Eight M4 screws, each tightened to about 5.6 kN, hold the thin cup of a strain wave gear to a robot's shoulder, which sees 137 N m at peak, and this part spreads their 7 mm heads over the cup's boss. The boss is 40 mm in diameter with a 20 mm bore, its screws stand on a 30 mm circle, and midway between some of them four 4 mm dowels end 0.3 mm below its face and must not creep out. From that face there are 16.5 mm to the wave generator that turns opposite, of which the M4 heads need 4 mm; the yearly need is 400.

Under a 7 mm head with a 4.5 mm hole only 22.6 mm² bears, so 5.6 kN presses with about 250 MPa. Soft washers would settle under that and the screws would lose force; spring steel does not.

One ring serves all eight screws. It covers the ends of the four dowels too, so they cannot leave their holes, and no single washer can be forgotten. It has the boss's own outline, 40 mm outside and 20 inside, which leaves 2.75 mm of metal on both sides of each hole.

At 1.5 mm thick, with 4 mm heads, it leaves 11 mm to the wave generator. The shape is flat, so it is laser-cut from sheet, and tumbling takes off the burr that would otherwise hold it off the boss.

CAD program (CadQuery, mm):

```python
"""J1 flexspline washer."""

import math
import cadquery as cq

CLEAR = {3: 3.4, 4: 4.5, 5: 5.5, 6: 6.6}


def ring_of(pcd, angles):
    return [(pcd / 2 * math.cos(math.radians(a)), pcd / 2 * math.sin(math.radians(a))) for a in angles]


def evenly(count, start=0):
    return [start + 360 * k / count for k in range(count)]


CUP_WASHER_T = 1.5
J1 = dict(spline_m=4, boss_d=40, boss_bore=20, cup_pcd=30)


def washer_ring(bore_d, d, screws, m, t):
    """One hard washer under a whole circle of screw heads."""
    return (
        cq.Workplane("XY")
        .circle(d / 2)
        .circle(bore_d / 2)
        .pushPoints(screws)
        .circle(CLEAR[m] / 2)
        .extrude(t)
    )


g = J1
cup_screws = ring_of(g["cup_pcd"], evenly(8))

result = washer_ring(g["boss_bore"], g["boss_d"], cup_screws, g["spline_m"], CUP_WASHER_T)
```
